Between the base and the column of an indoor robot, 1,500 a year need a lid that also frames the lidar and carries a light strip; it sees wiping water but little load. From the centre of the deck's top face (the deck has 215 mm radius): M4 threads lie at 200 mm radius, 30 and 84 degrees to each side of the guest's direction, and the outer two also hold the front cover's feet, whose soles are 8.5 mm up. The column's covers end 3 mm up, with 235 mm inside radius; a light ring ends 1.5 mm below datum at 237.8 to 239.5 mm radius, and gives inward on the side away from the guest. A 10 mm light strip must face it at 220 mm radius, centred 9 mm down. The lidar, 77 mm across, stands 156 mm from the centre, away from the guest, and sees 240 degrees under a ceiling 39.4 mm up or more; sound and warm air must escape behind it. Its lead, 3.5 mm thick, leaves toward the guest, 4 mm up and 20 mm left of the middle as the guest sees it. Round the lidar, six screw heads stand 3.3 mm off the deck.

One ABS moulding does all of this, drawn upward, with nothing across the draw.

The rim covers the light ring. Inside it the lid steps up to 7 mm at 234 mm radius, which centres the column's covers with 1 mm to spare and sheds water outward. A thin wall hangs 18 mm down outside the deck's edge, and its outer face at 220 mm takes the light strip. A short lip backs the light ring only on the guest's side, as the ring must stay free on the other.

Round the lidar the lid is closed, with a hole about 0.6 mm clear of it. A wall 39 mm high stands behind, bent back at both sides to leave the 240 degrees free. Twenty-five slots, 3 mm wide, let sound and air through from 18 mm up. Below that the wall is a dam, apart from a 6 × 9 mm gap for the lidar's lead. This gap starts at the deck and also cuts the floor open as far as the lidar's hole, so water can pass the dam's foot there: once the lid is on, a plug of closed-cell foam must be pressed in round the lead.

Two of the four screw bosses rise to 8.5 mm as pads for the cover's feet.

The part in CadQuery (millimetres):

```python
"""Base lid. Closes the base above the light ring, and is floor and back wall of the lidar slot; the LED strip sticks to its hanging wall."""

import math
import cadquery as cq

WALL = 3
FOOT_R, FOOT_Z = 238, 234  # lower edge of the shells
WAIST_R, WAIST_Z = 211, 560
NECK_R, NECK_Z = 208, 860
LIDAR_SLOT_Y, LIDAR_SLOT_Z = 18, 272
SLOT_BACK = [(60, 110), (232, LIDAR_SLOT_Y)]  # x, y: half of the wall that closes the slot behind the lidar's 240 degrees
RING_Z1 = 231
LID_R, LID_BORE_R, LID_T = 239, 208, 2.5
LID_LUGS, FOOT_LUGS, LID_LUG_R = (-30, 30), (-84, 84), 200  # the second pair of screws holds the front shell's feet too
LID_LIFT, LID_STEP_R = 4, 234  # the lid's raised middle centres the shells, and sheds water
LID_TOP = LID_LIFT + WALL
FOOT_LUG_Z = LID_TOP + 1.5
LED_WALL_R, LED_WALL_H = 220, 18
LID_LIP_R, LID_LIP_H, LID_LIP_HALF = 236, 6, 45  # backs the light ring on the guest's side only
BOSS_D = 9
CLEAR = {3: 3.4, 4: 4.5, 5: 5.5, 6: 6.6}
DECK_TOP = RING_Z1
LIDAR_Y = 156
LIDAR_D = 77
FAR = 300  # beyond the skin


def polar(r, bearing):
    return r * math.sin(math.radians(bearing)), -r * math.cos(math.radians(bearing))


def meridian(bearing):
    """The upright plane through the axis at a bearing: its x is the radius, its y the height."""
    return cq.Plane((0, 0, 0), (*polar(1, bearing), 0), (*polar(1, bearing - 90), 0))


def column(inset):
    """The body as turned about its axis, inset from the outside, up to its neck."""
    return (
        cq.Workplane("YZ")
        .moveTo(NECK_R - inset, NECK_Z)
        .lineTo(WAIST_R - inset, WAIST_Z)
        .tangentArcPoint((FOOT_R - inset, FOOT_Z), relative=False)
        .lineTo(0, FOOT_Z)
        .lineTo(0, NECK_Z)
        .close()
        .revolve(360, (0, 0, 0), (0, 1, 0))
    )


FOOT_SCREWS = [polar(LID_LUG_R, bearing) for bearing in FOOT_LUGS]


def slot_plan(grow, z=0):
    """The lidar slot from above, as far in as its back wall."""
    (x0, y0), (x1, y1) = SLOT_BACK
    bend_r = 60
    slope = (y0 - y1) / (x1 - x0)
    turn = math.atan(slope)
    flat_x, flat_y = x0 - bend_r * math.tan(turn / 2), y0 - grow
    bend_x = flat_x + (bend_r - grow) * math.sin(turn)
    bend_y = y0 - bend_r + (bend_r - grow) * math.cos(turn)
    side_x = 2 * x1 - x0 + grow
    side_y = y0 - slope * (side_x - x0) - grow / math.cos(turn)
    return (
        cq.Workplane("XY", origin=(0, 0, z))
        .moveTo(-flat_x, flat_y)
        .lineTo(flat_x, flat_y)
        .tangentArcPoint((bend_x, bend_y), relative=False)
        .lineTo(side_x, side_y)
        .lineTo(side_x, FAR + grow)
        .lineTo(-side_x, FAR + grow)
        .lineTo(-side_x, side_y)
        .lineTo(-bend_x, bend_y)
        .tangentArcPoint((-flat_x, flat_y), relative=False)
        .close()
    )


def slot_block(grow, height, taper):
    """The lidar slot as a drafted block."""
    top_grow = grow - height * math.tan(math.radians(taper))
    block = cq.Solid.makeLoft([slot_plan(grow).val(), slot_plan(top_grow, height).val()], True)
    return cq.Workplane(obj=block)


def lugged_bore(radius, bearings, screw_r, height):
    """A round opening into which screw lugs stand, with the lugs' M4 holes."""
    bore = cq.Workplane("XY").circle(radius).extrude(height)
    for bearing in bearings:
        lug = (
            cq.Workplane("XY", origin=(*polar(screw_r + 10, bearing), 0))
            .slot2D(20 + 18, 18, bearing + 90)
            .extrude(height)
        )
        bore = bore.cut(lug)
    holes = (
        cq.Workplane("XY")
        .pushPoints([polar(screw_r, bearing) for bearing in bearings])
        .circle(CLEAR[4] / 2)
        .extrude(height)
    )
    return bore.union(holes)


VENT_W, VENT_PITCH, VENT_COUNT, VENT_SILL = 3, 8, 25, 18  # slots in the lid's wall let sound and warm air out
LEAD_X, LEAD_WAY = -20, (6, 9)  # where the lidar's lead passes the lid's wall


def lead_way():
    return (
        cq.Workplane("XY", origin=(LEAD_X, SLOT_BACK[0][1] + 5, 0))
        .rect(LEAD_WAY[0], 30)
        .extrude(LEAD_WAY[1], taper=3)
    )


LID_SCREWS = [polar(LID_LUG_R, bearing) for bearing in LID_LUGS]

bore = lugged_bore(LID_BORE_R, LID_LUGS + FOOT_LUGS, LID_LUG_R, FOOT_LUG_Z).cut(slot_plan(LID_T).extrude(FOOT_LUG_Z))
wall_h = LIDAR_SLOT_Z - 2 - DECK_TOP

lid = (
    cq.Workplane("YZ")
    .polyline([
        (0, LID_LIFT), (LED_WALL_R - 2.1, LID_LIFT), (LED_WALL_R - 1.8, -LED_WALL_H), (LED_WALL_R - 0.2, -LED_WALL_H), (LED_WALL_R + 0.05, LID_LIFT),
        (LID_STEP_R - WALL, LID_LIFT), (LID_STEP_R - LID_T, 0),
        (LID_R + 0.5, 0), (LID_R + 0.45, LID_T - 1), (LID_R - 0.5, LID_T),
        (LID_STEP_R, LID_T), (LID_STEP_R - 0.3, LID_TOP - 1.5), (LID_STEP_R - 2, LID_TOP), (0, LID_TOP),
    ])
    .close()
    .revolve(360, (0, 0, 0), (0, 1, 0))
)
lip = (
    cq.Workplane(meridian(-LID_LIP_HALF))
    .polyline([(LID_LIP_R - 1.8, 0), (LID_LIP_R - 1.7, -LID_LIP_H), (LID_LIP_R - 0.7, -LID_LIP_H), (LID_LIP_R, 0)])
    .close()
    .revolve(2 * LID_LIP_HALF, (0, 0, 0), (0, 1, 0))
)
boss = cq.Solid.makeCone(BOSS_D / 2, BOSS_D / 2 + 0.2, LID_LIFT)
bosses = cq.Workplane("XY").pushPoints(LID_SCREWS + FOOT_SCREWS).eachpoint(lambda loc: boss.moved(loc))
foot_lugs = (
    cq.Workplane("XY", origin=(0, 0, LID_TOP))
    .pushPoints(FOOT_SCREWS)
    .circle(BOSS_D / 2)
    .extrude(FOOT_LUG_Z - LID_TOP)
)
lid = lid.union(lip).union(bosses).union(foot_lugs).cut(bore)

# the wall reaches down to the deck, as a dam
vents = (
    cq.Workplane("XY", origin=(0, SLOT_BACK[0][1], VENT_SILL))
    .rarray(VENT_PITCH, 1, VENT_COUNT, 1)
    .rect(VENT_W, 80)
    .extrude(wall_h, taper=-1)
)
shell_room = (
    column(WALL + 1.5)
    .translate((0, 0, -DECK_TOP))
    .union(cq.Workplane("XY").circle(LID_STEP_R - 1).extrude(LID_LIFT))
)
wall = (
    slot_block(LID_T + 0.2, wall_h, 0.6)
    .cut(slot_block(0, wall_h, -0.6))
    .intersect(shell_room)
    .cut(vents)
)

lidar_hole = cq.Solid.makeCone(LIDAR_D / 2 + 0.7, LIDAR_D / 2 + 0.5, LID_TOP, cq.Vector(0, LIDAR_Y, 0))
result = lid.union(wall).cut(cq.Workplane(obj=lidar_hole)).cut(lead_way())
```
